The rotor of a benchtop centrifuge is lifted out by one hand, and the same hand presses the release button. Design the grip, which also houses that button.

It stands on the rotor's hub, which is flat and 97 mm across, with four M5 threads on a 37 mm radius. Heights are from the hub's top. The button is 25.8 mm across and 33 mm long. At rest its underside is at 15 mm, and it must stop after 9 mm of travel. From it a 6 mm stem goes down the axis into the hub, where it widens to 10 mm; that shoulder stops the button's way up, at height 0. A return spring, 10 mm outside, stands round the stem below the button.

The closed lid is 62 mm above the hub. Loaded with two bottles and two tube inserts, the rotor weighs 190 N. It spins at 4,200 rpm and is autoclaved at 121 °C. Yearly need: 3,000.

Everything here is round about one axis, so the grip is turned from 6061-T6 bar, light and at ease in the autoclave. It is then drilled.

A flange, 88 mm across and 6 mm thick, takes the four screws. Above it a 34 mm neck rises to a 56 mm head. That gives fingers 30 mm of height and an 11 mm ledge to lift by. At 28 mm radius the head stays clear of the screws, whose heads begin 32.75 mm from the axis, so they go in from above.

The 26 mm bore guides the button with 0.1 mm all round. Its floor lies at 6 mm, where the button lands after exactly 9 mm. A 6.2 mm hole passes the stem but stops its 10 mm shoulder. The grip is 44 mm high. The button stands 4 mm above it at rest, 14 mm under the lid. The neck keeps 4 mm of wall, 377 mm² in all, so 190 N gives under 1 MPa.

The part in CadQuery (millimetres):

```python
"""Rotor knob."""

import cadquery as cq

FLANGE_D = 88
BOLT_R = 37
KNOB_H = 44
KNOB_BORE = 26
KNOB_FLOOR = 6
STEM_D = 6
ROUND_R = 2

knob = (
    cq.Workplane("XZ")
    .moveTo(FLANGE_D / 2, 0)
    .lineTo(FLANGE_D / 2, KNOB_FLOOR)
    .lineTo(17 + ROUND_R, KNOB_FLOOR)
    .tangentArcPoint((17, KNOB_FLOOR + ROUND_R), relative=False)
    .lineTo(17, KNOB_H - 8 - ROUND_R)
    .tangentArcPoint((17 + ROUND_R, KNOB_H - 8), relative=False)
    .lineTo(28, KNOB_H - 8)
    .lineTo(28, KNOB_H - ROUND_R)
    .tangentArcPoint((28 - ROUND_R, KNOB_H), relative=False)
    .lineTo(KNOB_BORE / 2 + 0.5, KNOB_H)
    .lineTo(KNOB_BORE / 2, KNOB_H - 0.5)
    .lineTo(KNOB_BORE / 2, KNOB_FLOOR)
    .lineTo(STEM_D / 2 + 0.1, KNOB_FLOOR)
    .lineTo(STEM_D / 2 + 0.1, 0)
    .close()
    .revolve(360, (0, 0, 0), (0, 1, 0))
)

bolts = (
    cq.Workplane("XY")
    .polarArray(BOLT_R, 45, 360, 4)
    .circle(5.5 / 2)
    .extrude(KNOB_FLOOR)
)

result = knob.cut(bolts)
```
